This piece holds a 300 mm wafer by its back while it turns, and it's the only thing that touches the wafer. It must drain static charge and shed nothing. The wafer weighs 128 g and is ramped at 50 rad/s², which takes 0.07 N m; the drive is limited to 0.18 N m. Vacuum is -50 kPa at worst.

Take the spindle's ground top face as z 0. The wafer's back lies at z 5. The spindle's head is 27.9 in diameter and 4 thick, with a 3 mm vacuum hole in the middle, an O-ring round it that pushes up with about 40 N, and three M3 threads on a 20 circle. A fixed collar, 45 in diameter, reaches up to z -3 round the spindle, and the deck lies at z -5. A robot blade passes 35 from the axis on both sides. We need 300 a year.

Dissipative PEEK drains charge and is kind to silicon. The chuck is turned, milled and finally lapped, because the top must seal against a flat wafer.

At 60 across it leaves 5 to the blade on each side. Two ring grooves and three radial ones, all 3 wide and 1 deep, cover about 920 mm² and pull with 46 N at -50 kPa. At friction 0.25 and 20 mm mean radius that holds 0.23 N m, more than the drive can give. The screws stand between the radial grooves, each inside an unbroken land at least 1.6 wide, so their holes don't leak.

Counterbores 3 deep hide button heads with washers and disc springs, and leave a 2 mm web. At 0.15 N m each screw gives 250 N, or 13 MPa under its washer. The springs follow if the plastic settles. A skirt reaches down round the collar, 1.5 clear at its side, and shields the spindle.

The part in build123d (millimetres):

```python
"""Chuck. Its top takes the back of a SEMI M1 300 mm wafer. Origin: the axis, on the underside."""

import math
from build123d import *

clear_d = {3: 3.4, 4: 4.5, 5: 5.5}
chuck_d, chuck_z, chuck_h, chuck_land_d, chuck_bevel = 60, 35, 9, 56, 1
wafer_z = chuck_z + chuck_h
groove_ds, groove_w, groove_h, groove_edge = (33, 47), 3, 1, 0.3
chuck_pcd, chuck_screw_angle, chuck_cbore_d, vacuum_d, well_d = 20, 60, 6.2, 3, 4
chuck_relief_d, chuck_relief_h = 48, 2
chuck_web = 2  # clamped on the spindle's face
spigot_d = 28
spigot_h = 4
web_z = chuck_z + spigot_h + chuck_web


def circle_of(pcd, count, start=0):
    turns = [math.radians(start + k * 360 / count) for k in range(count)]
    return [(pcd / 2 * math.cos(t), pcd / 2 * math.sin(t)) for t in turns]


def on_top(points, z):
    return [Pos(x, y, z) for x, y in points]


def turned(*profile, mode=Mode.ADD):
    """Revolves a closed profile of (diameter, z) about z."""
    with BuildSketch(Plane.XZ) as section:
        with BuildLine():
            Polyline([(d / 2, z) for d, z in profile], close=True)
        make_face()
    revolve(section.sketch.faces(), Axis.Z, mode=mode)


chuck_holes = circle_of(chuck_pcd, 3, chuck_screw_angle)

# Three screws at 0.15 N m flatten their disc springs and press it on the spindle with 750 N, against the O-ring's 40.
# That is 13 MPa under each washer; if the plastic settles by 0.04, the springs still give 330 N
with BuildPart() as chuck:
    turned((chuck_relief_d, 0), (chuck_d - chuck_bevel, 0), (chuck_d, chuck_bevel / 2), (chuck_d, chuck_h - chuck_bevel), (chuck_land_d, chuck_h),
           (vacuum_d, chuck_h), (vacuum_d, spigot_h), (spigot_d, spigot_h), (spigot_d, chuck_relief_h), (chuck_relief_d, chuck_relief_h))
    with BuildSketch(Plane.XY.offset(chuck_h)):
        for d in reversed(groove_ds):
            Circle((d + groove_w) / 2)
            Circle((d - groove_w) / 2, mode=Mode.SUBTRACT)
        with PolarLocations(groove_ds[-1] / 4, 3):
            Rectangle(groove_ds[-1] / 2, groove_w)
        Circle(well_d / 2)
    extrude(amount=-groove_h, mode=Mode.SUBTRACT)
    chamfer(chuck.edges().group_by(Axis.Z)[-1].sort_by(SortBy.LENGTH)[:-1], groove_edge)
    with Locations(on_top(chuck_holes, chuck_h)):  # outside the vacuum: a lapped land seals round each hole
        CounterBoreHole(clear_d[3] / 2, chuck_cbore_d / 2, wafer_z - web_z)

result = chuck.part
```
